- Job: carries one castor under a corner of a wheeled drink station's welded steel frame.
- Frame: 30 mm square steel tube, its underside 80 mm above the floor. Two rails meet a post at the corner.
- Castor: 70 mm high, top plate 60 x 60 mm, four M6 screws on a 48 mm square. Its swivel axis is 58 mm in from both outer faces of the frame.
- Load: up to 80 kg. The wheel trails the swivel axis by 23 mm, in any direction.
- Room: skin flanges under the rails end 118 mm from the frame's outer corner.
- Indoors, wet floors at times. The frame is powder coated after welding.
- 240 a year.

The heights leave exactly 80 − 70 = 10 mm between castor and frame, so the pad is 10 mm plate. That also gives M6 threads 10 mm of depth, and no nuts are needed above, where the rails are in the way.

The castor's centre lies 28 mm inside the rails, so the pad works as a short cantilever. With the wheel trailing inward the lever is 51 mm: 785 N × 51 mm over a 96 x 10 mm section is 25 MPa, low for S235 even if one rail takes it all.

A 96 mm square reaches 20 mm under each rail. It stops 10 mm short of the frame's outer faces, which leaves a ledge for the weld, and 12 mm short of the skin flanges. The corners have 5 mm radii. S235 welds to the tube and takes the same coating. The outline is laser cut, then the four holes are drilled and tapped.

The part in FreeCAD (millimetres):

```python
"""Castor pad, about the castor's swivel axis. Its underside, at z = 0, lies on the castor's top plate, 70 above the floor."""

import FreeCAD as App
import Part
from FreeCAD import Vector

FRAME_BOTTOM = 80
CASTOR_PAD = 96
CASTOR_HIGH = 70
CASTOR_HOLES = 48


def corners(wide, high=None):
    return [(x * wide / 2, y * (high or wide) / 2) for x in (-1, 1) for y in (-1, 1)]


def pad(size, corner, thick):
    block = Part.makeBox(size[0], size[1], thick, Vector(-size[0] / 2, -size[1] / 2, 0))
    upright = [e for e in block.Edges if e.BoundBox.ZLength > thick / 2]
    return block.makeFillet(corner, upright)


def rods(points, across, start, end):
    return [Part.makeCylinder(across / 2, end - start, Vector(x, y, start)) for x, y in points]


plate = pad((CASTOR_PAD, CASTOR_PAD), 5, FRAME_BOTTOM - CASTOR_HIGH)
plate = plate.cut(rods(corners(CASTOR_HOLES), 6, 0, FRAME_BOTTOM - CASTOR_HIGH))

result = plate
Part.show(result)
```
